Seven identical leaves, stacked loose, form the flexing element between two 8 mm shafts. Take the coupling axis as datum. Four joints lie on a 17.5 mm circle, 90° apart; opposite joints belong to the same shaft. At each, a 3.48 mm sleeve passes through the stack, and 5.2 mm collars with R0.2 edges clamp it from both sides.

In use the shafts tilt 1° and float 0.1 mm each way, with the tilt bending the leaves once a turn for over a thousand million turns. Peak torque is 2.8 Nm, reversing: 160 N at each joint, shared by the stack. The shaft ends may reach into the stack. Nothing may stand outside a 26 mm circle, and the stack may be up to 0.9 mm thick. It runs dry at up to 100 °C. The yearly need is 70,000 leaves.

Bending stress rises with thickness, so I start there. Between the flat lands of neighbouring collars a side is 7.6 mm long. Tilt and float together lift a corner 0.25 mm. At 0.1 mm thick that gives about 3 × 200,000 × 0.1 × 0.25 / 7.6² = 260 MPa as a plain beam, and somewhat more beside the round collars. I expect hard-rolled 301 to bear that in fatigue; a life test must confirm it.

A 19 mm square with R2.5 corners reaches 12.4 mm from the axis, inside the 13 mm allowed. The 10.5 mm centre hole clears the shafts by 1.25 mm and leaves sides 4.25 mm wide. If two sides carry all the torque, each leaf pulls 32 N there, or 76 MPa.

The four 3.5 mm holes fit the sleeves closely. At 70,000 a year a progressive die pays. I pierce all the holes at one station to keep their spacing, then brush off the burr, where a crack could start.

CAD program (build123d, mm):

```python
"""Disc leaf."""

from math import sqrt
from build123d import *

BOLT_CIRCLE = 17.5
LEAF_T = 0.1  # thin enough to bear full tilt and end float together
LEAF_SIDE = 19
LEAF_CORNER_R = 2.5
LEAF_CENTRE_D = 10.5  # clears the shafts
SEAT_D = 3.5  # takes the sleeve
BOLT_R = BOLT_CIRCLE / 2
BOLT_SQUARE = BOLT_R * sqrt(2)

with BuildPart() as leaf:
    with BuildSketch():
        RectangleRounded(LEAF_SIDE, LEAF_SIDE, LEAF_CORNER_R)
        Circle(LEAF_CENTRE_D / 2, mode=Mode.SUBTRACT)
        with GridLocations(BOLT_SQUARE, BOLT_SQUARE, 2, 2):
            Circle(SEAT_D / 2, mode=Mode.SUBTRACT)
    extrude(amount=LEAF_T)

result = leaf.part
```
